A belt turns the nut of a ball screw at up to 3,300 rpm, through this pulley on the nut's end. Heights are from the nut's end face, plus away from the nut.

- Nut: Ø43.47 outside, four M5 threads on Ø34, 8 deep.
- A Ø20 screw shaft passes through the middle and slides.
- Belt: HTD 3M, 9 wide, running from 3.85 to 12.85. The pulley has 54 teeth. The belt is slid on from the free end; the flanges of the motor's pulley guide it.
- Another turning part begins at 18.5.
- Peak belt pull 55 N.
- The pulley must run true with the nut and resist wear by the belt. No oil.
- 600 a year.

Cutting teeth singly is slow, so the pulley starts as toothed 6061 bar. A length is sawn off, turned, drilled and anodised; the hard skin resists the belt. Turning all seats on the lathe keeps the teeth true to the nut.

- **Centring:** a ring 2 mm long, Ø43.5 H7 inside after anodising and Ø47 outside, slips over the nut with at least 0.03 mm of play. The skin narrows the bore, so it is turned larger by that much or masked.
- **Teeth:** from 2 to 16 mm. The belt needs 9 mm and has 1.85 and 3.15 mm to spare. There is no flange, and the free end is chamfered by 1 mm, so the belt slides on.
- **Bore:** Ø22, 1 mm clear of the sliding shaft.
- **Screws:** four M5 × 16 in Ø9.5 counterbores with 9 mm under the head. They enter the nut by 7 mm, and their heads lie 2 mm below the end. About 2.4 mm of metal stays between counterbore and tooth root.
- **Room:** the end at 16 leaves 2.5 mm to the next part.

CAD program (build123d, mm):

```python
"""Screw pulley."""

import math
from functools import cache
from types import SimpleNamespace as Sizes
from build123d import *

LEAD_IN = 0.5
CLEAR = {3: 3.4, 4: 4.5, 5: 5.5, 6: 6.6, 8: 9}
COUNTERBORE = {3: 6.5, 4: 8, 5: 9.5, 8: 14}
NUT_D = 43.5
NUT_PULLEY_PCD = 34
HTD3 = Sizes(name="HTD 3M", pitch=3, back=0.8, land=0.38, tooth=[(0.35, 1.15), (0.65, 0.94), (0.88, 0.55), (1.1, 0)], depth=1.28, root=0.9, tip=0.3, grams=0.0066)
GT3 = Sizes(name="3GT", pitch=3, back=0.89, land=0.38, tooth=[(0.33, 1.07), (0.62, 0.87), (0.85, 0.5), (1.1, 0)], depth=1.2, root=0.88, tip=0.25, grams=0.0075)
GROOVE_FLANK = 6
J3_BELT = Sizes(form=HTD3, n1=36, n2=54, teeth=96, w=9)  # pulls 55 N at the drive's peak, and may pull 81
SCREW_PULLEY = Sizes(belt=J3_BELT, top=16, face=14)
NUT_PULLEY_HUB, NUT_PULLEY_PILOT, NUT_PULLEY_BORE, NUT_PULLEY_GRIP, NUT_PULLEY_ENTRY = 47, 2, 22, 9, 1


def pitch_r(form, teeth):
    return teeth * form.pitch / (2 * math.pi)


def ring(pcd, count, start=0, at=(0, 0)):
    """Places on a bolt circle."""
    return [(at[0] + pcd / 2 * math.cos(a), at[1] + pcd / 2 * math.sin(a)) for a in (math.radians(start + 360 * k / count) for k in range(count))]


def on(places, z):
    return [(x, y, z) for x, y in places]


NUT_PULLEY_HOLES = ring(NUT_PULLEY_PCD, 4, 45)


def half_section(*corners):
    """Half section of a round piece from (radius, z) corners; a third number chamfers that corner."""
    with BuildSketch(Plane.XZ) as section:
        with BuildLine():
            Polyline(*[c[:2] for c in corners], close=True)
        make_face()
        for r, z, size in (c for c in corners if len(c) == 3):
            chamfer(section.vertices().sort_by_distance((r, z, 0))[0], size)
    return section.sketch


def tip_r(form, teeth):
    return round(pitch_r(form, teeth) - form.land, 2)


@cache
def toothed(form_name, teeth):
    """Section of pulley stock: round roots, flanks that open, rounded tips."""
    form = {HTD3.name: HTD3, GT3.name: GT3}[form_name]
    r, a = tip_r(form, teeth), math.radians(GROOVE_FLANK)
    centre = r - form.depth + form.root
    foot = Vector(centre - form.root * math.sin(a), form.root * math.cos(a))
    mouth = foot + Vector(math.cos(a), math.sin(a)) * form.depth
    with BuildSketch() as groove:
        with BuildLine():
            ThreePointArc(foot, (r - form.depth, 0), (foot.X, -foot.Y))
            Polyline((foot.X, -foot.Y), (mouth.X, -mouth.Y), mouth, foot)
        make_face()
    with BuildSketch() as section:
        Circle(r)
        with PolarLocations(0, teeth):
            add(groove.sketch, mode=Mode.SUBTRACT)
        fillet([v for v in section.vertices() if math.hypot(v.X, v.Y) > r - 0.001], form.tip)
    return section.sketch


def nut_pulley_blank(p):
    """What the lathe leaves of the stock; the nut's end face is z = 0. The teeth are chamfered where the belt slides on."""
    r, low = tip_r(p.belt.form, p.belt.n2) + LEAD_IN, -NUT_PULLEY_PILOT
    with BuildPart() as blank:
        revolve(half_section((NUT_D / 2, low, 0.3), (NUT_PULLEY_HUB / 2, low, 0.3), (NUT_PULLEY_HUB / 2, p.top - p.face), (r, p.top - p.face), (r, p.top, NUT_PULLEY_ENTRY + LEAD_IN),
                             (NUT_PULLEY_BORE / 2, p.top, LEAD_IN), (NUT_PULLEY_BORE / 2, 0), (NUT_D / 2, 0)), Axis.Z)
    return blank.part


p = SCREW_PULLEY

with BuildPart() as pulley:
    extrude(toothed(p.belt.form.name, p.belt.n2), p.top + 1, both=True)
    add(nut_pulley_blank(p), mode=Mode.INTERSECT)
    with Locations(*on(NUT_PULLEY_HOLES, p.top)):
        CounterBoreHole(CLEAR[5] / 2, COUNTERBORE[5] / 2, p.top - NUT_PULLEY_GRIP)

result = pulley.part
```
